At each end of two table axes a block stops a runaway table and carries the end of the axis cover, which makes 1,200 blocks a year. Counted from its outer end, the axis and the deck's top, the deck has M4 threads 12.5 mm in and 33 to each side, the guide rails begin 26 in, the belt pulley at the motor's end of each axis begins 25.5 in, and the cover's skirts, 53.5 to 56 out, rest 14 up. Two 16 mm buffers with M4 studs 5 long face inward at 47 out and 8.5 up and take 3.6 J within 5 mm of give; a closing plate is held to the outer end with M3 screws 42 out and 5 up.

If the buffers give 5 mm with a steadily rising force, 3.6 J ends at 2 × 3.6 / 0.005 = 1,440 N, pushing outward 8.5 mm over the deck. That tips the block about its outer lower edge. The two deck screws, 12.5 mm from that edge, feel 1,440 × 8.5 / 12.5 = 980 N together, about 490 N each, and at most 1,440 / 2 = 720 N each across them, which M4 screws carry.

A plain block milled from 6061-T6 does this: 25 mm long to stay short of the rails by 1 mm and of the pulley by 0.5 mm, 14 high so that the skirts rest on its top, and 111 wide, so it stays 0.5 mm inside the cover at each side. The screw heads sink 6 mm, which leaves 8 mm of metal under them. The buffer threads enter from one end and the plate threads from the other, 7 mm deep each, and don't meet.

The part in CadQuery (millimetres):

```python
"""Y end block. x = 0 is its outer end, y = 0 the axis; z = 0 lies 1 mm under the deck's top, so the block stands on z = 1."""

import cadquery as cq

SEAT_DEEP = 1
Y_COVER_HALF = 56
Y_SKIRT_S = 15
Y_BLOCK_L = 25
Y_BLOCK_SCREW_V = 33
Y_PLATE_SCREW_V = 42
Y_PLATE_SCREW_S = 6
Y_BUFFER_V, Y_BUFFER_S = 47, 9.5
PITCH = {3: 0.5, 4: 0.7, 5: 0.8, 6: 1}
CLEARANCE = {3: 3.4, 4: 4.5, 5: 5.5, 6: 6.6}
COUNTERBORE = {3: 6, 4: 8, 5: 9.5}


def core_depth(m, depth):
    """A blind thread's core hole runs on under the tap."""
    return depth + 2 * PITCH[m]


def pair(size, about=0):
    return (about - size, about + size)


Y_BLOCK_HALF = Y_COVER_HALF - 0.5

block = cq.Workplane("XY", origin=(0, 0, SEAT_DEEP)).box(
    Y_BLOCK_L, 2 * Y_BLOCK_HALF, Y_SKIRT_S - SEAT_DEEP, centered=(False, True, False)
)

# deck
block = (
    block.faces(">Z")
    .workplane(origin=(0, 0, 0))
    .pushPoints([(Y_BLOCK_L / 2, y) for y in pair(Y_BLOCK_SCREW_V)])
    .cboreHole(CLEARANCE[4], COUNTERBORE[4], 6)
)

# plate
block = (
    block.faces("<X")
    .workplane(origin=(0, 0, 0))
    .pushPoints([(y, Y_PLATE_SCREW_S) for y in pair(Y_PLATE_SCREW_V)])
    .cboreHole(3 - PITCH[3], 3, 7, core_depth(3, 7))
)

# buffer
block = (
    block.faces(">X")
    .workplane(origin=(0, 0, 0))
    .pushPoints([(y, Y_BUFFER_S) for y in pair(Y_BUFFER_V)])
    .cboreHole(4 - PITCH[4], 4, 7, core_depth(4, 7))
)

result = block
```
